We need the upright that joins the lower and upper frame of a 3 t transfer cart near each corner, 160 a year. Measured from the floor, its lower end is level with the sills' underside at 52 mm, and the top rail rests on it at 368 mm; 30 mm high sills butt against its side. A 2 mm cover lies on its outer face, held by M6 screws at 75 and 228 mm that must come out again for service. If the cart pushes against an obstacle, the post takes 3.7 kN at 67 mm height. It is painted with the frame. Our tumbler takes parts up to 300 mm.

The distance between sill underside and rail fixes the length at 316 mm. A sawn box tube gives flat faces for the sills, the rail and the cover at once, so I use 50 x 50 x 6 mm in S235, which welds easily.

With the top held, the push has a lever of 368 - 67 = 301 mm: 3.7 kN x 0.301 m = 1.1 kN m. The tube's section modulus is about 12,500 mm³ with its rounded corners, so the stress is about 90 MPa, well under 235.

The 6 mm wall also takes the cover's M6 threads directly, six turns deep, without nuts inside a closed tube. The two holes go through the outer wall only, 23 and 176 mm above the lower end, and are drilled in a jig. At 316 mm the post is too long for the tumbler, so the cut edges get a 0.3 mm break by brush.

The part in CadQuery (millimetres):

```python
"""Corner post, drawn lying along X: its lower end is at -X and the cover's face at +Z. The origin is the tube's middle, 210 mm above the floor."""

import cadquery as cq

BODY_TOP = 410
SHEET = 2
EDGE_BREAK = 0.3  # brushed on the cut edges of what is too large to tumble, before coating
WING_ROWS = (75, 228, 381)
FRAME_LOW, FRAME_TOP = 52, BODY_TOP - SHEET
TOP_RAIL = (40, 80, 6)
POST = (50, 50, 6)
PLATE_Z = FRAME_TOP - TOP_RAIL[0]


def tube(length, section):
    """Box tube along X, centred: its sizes along Y and Z, and its wall."""
    y, z, wall = section
    bore = cq.Workplane().box(length, y - 2 * wall, z - 2 * wall).edges("|X").fillet(0.5 * wall)
    return cq.Workplane().box(length, y, z).edges("|X").fillet(1.5 * wall).cut(bore)


result = (
    tube(PLATE_Z - FRAME_LOW, POST)
    .faces("<X or >X")
    .edges()
    .chamfer(EDGE_BREAK)
    .faces(">Z")
    .workplane(origin=(0, 0, 0))
    .pushPoints([(v - (PLATE_Z + FRAME_LOW) / 2, 0) for v in WING_ROWS[:2]])
    .hole(6, POST[2])
)
```
